A sealed drive has two status lamps on a board under its lid. People must be able to read them from outside, and water from a hose must stay out. The piece is pushed in from above without tools.

Depths are below the lid's top surface, positions from the window's centre.
- Lid: recess about 39.7 x 25.7 mm and 1.6 mm deep. Along its long side at -y the lid's surface lies 0.8 mm lower for about 4 mm, so the recess is only 0.8 mm deep there. Under it an opening of 32.8 x 18 mm, narrowing to 32.5 x 17.7 mm at its lower edge, with the corner nearest the lamps (+x, -y) cut off by 2.5 mm. The lid's lower edge, 6.8 mm down, can be gripped from below.
- Soft gasket round the opening: 1.9 mm high when free, 1.5 mm of room.
- Board surface: 8.8 mm down. Lamps at (8.4, -4.8) and (12.9, -4.8) mm.

It must go in one way round only. Plan for 6,000 a year.

Clear polycarbonate is tough enough for snap arms and carries light, so one moulding does both jobs. Two slides in the mould free the catches.

The pane is 39 x 25 x 1.6 mm and lies flush with the lid's top; only its 4 mm at the -y side, where the lid is lower, stand 0.8 mm proud. Under each long side hang two arms, 1 mm thick, with 7.2 mm wide barbs that catch the lid's lower edge. Each arm bends 0.45 mm on the way in. Over 5.25 mm of length that is 1.5 x 1 x 0.45 / 5.25² = 2.4 % strain, acceptable for a single push. A 0.3 mm radius eases their roots.

Two light guides, 3 mm across at the pane, reach down to 1.6 mm above the board over the lamps. A thin web joins them.

A rib runs along each short side. One is 2.5 mm shorter, to pass the opening's cut corner, so the window can't go in turned round with its guides away from the lamps.

The part in FreeCAD (millimetres):

```python
"""Window, in its place in the lid: the lid's top is at z = 107, the window's centre at x = 0, y = 100, and z points up."""

import math

import FreeCAD as App
import Part
from FreeCAD import Vector

DRAFT = 1
HEIGHT = 107
WINDOW = (39, 25)
WINDOW_Y = 100
WINDOW_T = 1.6
WINDOW_SKIRT = (32.4, 17.6)
WINDOW_WALL = 1.1
WINDOW_CATCH_Z, WINDOW_KEY, WINDOW_ROOT_R = 100.2, 2.5, 0.3
SNAP_X, SNAP_T, BARB, BARB_W, BARB_H = 7, 1, 0.5, 7.2, 1.5
GUIDES, GUIDE_D, GUIDE_Z, GUIDE_WEB = [(8.4, 95.2), (12.9, 95.2)], 3, 99.8, (3.8, 0.6)


def both(*points):
    return [(side * x, y) for x, y in points for side in (-1, 1)]


def rounded(size, radius, at, z, grow=0):
    """A rectangular wire with round corners, at height z."""
    r = radius + grow
    dx, dy = size[0] / 2 - radius, size[1] / 2 - radius
    arcs = []
    for i, (sx, sy) in enumerate([(1, 1), (-1, 1), (-1, -1), (1, -1)]):
        centre = Vector(at[0] + sx * dx, at[1] + sy * dy, z)
        arcs.append(Part.makeCircle(r, centre, Vector(0, 0, 1), 90 * i, 90 * (i + 1)))
    edges = []
    for arc, following in zip(arcs, arcs[1:] + arcs[:1]):
        edges += [arc, Part.makeLine(arc.Vertexes[-1].Point, following.Vertexes[0].Point)]
    return Part.Wire(edges)


def drafted(size, radius, at, z0, z1, angle=DRAFT):
    """A rounded prism that has the given size at z0 and narrows towards z1."""
    inset = abs(z1 - z0) * math.tan(math.radians(angle))
    return Part.makeLoft([rounded(size, radius, at, z0), rounded(size, radius, at, z1, -inset)], True, True)


def window_barb(x, side):
    """A catch on a long side of the window's skirt, with its lead-in."""
    y, z = WINDOW_SKIRT[1] / 2, WINDOW_CATCH_Z - 0.05
    hook = [(y - 0.6, z), (y + BARB, z), (y + BARB, z - 0.2), (y - 0.2, z - BARB_H), (y - 0.6, z - BARB_H)]
    points = [Vector(x - BARB_W / 2, WINDOW_Y + side * a, b) for a, b in hook]
    return Part.Face(Part.makePolygon(points + points[:1])).extrude(Vector(BARB_W, 0, 0))


under, foot, (web_w, web_t) = HEIGHT - WINDOW_T, WINDOW_CATCH_Z - 0.05 - BARB_H, GUIDE_WEB
window = drafted(WINDOW, 1.2, (0, WINDOW_Y), under, HEIGHT, 2)
for x, side in both((SNAP_X, -1), (SNAP_X, 1)):  # two snap arms on each long side; each bends 0.45, a strain of 2.4 %
    arm = drafted((BARB_W + 0.8, SNAP_T + 0.1), 0.2, (x, WINDOW_Y + side * (WINDOW_SKIRT[1] - SNAP_T - 0.1) / 2), under, foot, 0.6)
    window = window.fuse(arm).removeSplitter()
    window = window.fuse(window_barb(x, side)).removeSplitter()

# the roots of the snap arms, on the window's underside
roots = [
    e for e in window.Edges
    if abs(e.CenterOfMass.z - under) < 1e-3
    and abs(e.CenterOfMass.x) < WINDOW_SKIRT[0] / 2
    and abs(e.CenterOfMass.y - WINDOW_Y) < WINDOW_SKIRT[1] / 2 + 0.1
]
window = window.makeFillet(WINDOW_ROOT_R, roots)

for side, key in ((-1, 0), (1, WINDOW_KEY)):  # a rib along each short side; only the shorter one passes the opening's key
    rib = drafted((WINDOW_WALL, WINDOW_SKIRT[1] - 2 - key), 0.3, (side * (WINDOW_SKIRT[0] - WINDOW_WALL) / 2, WINDOW_Y + key / 2), under, under - 3)
    window = window.fuse(rib).removeSplitter()
start, end = GUIDES[0][0] - web_w / 2 - 0.5, (WINDOW_SKIRT[0] - WINDOW_WALL) / 2
web = drafted((end - start, web_w), 1.2, ((start + end) / 2, GUIDES[0][1] + 0.2), under, under - web_t, 5)
window = window.fuse(web).removeSplitter()
for x, y in GUIDES:  # light guides over the two lamps, on a common web
    length = under - GUIDE_Z
    tip_r = GUIDE_D / 2 - length * math.tan(math.radians(2))
    guide = Part.makeCone(GUIDE_D / 2, tip_r, length, Vector(x, y, under), Vector(0, 0, -1))
    window = window.fuse(guide).removeSplitter()

result = window
Part.show(result)
```
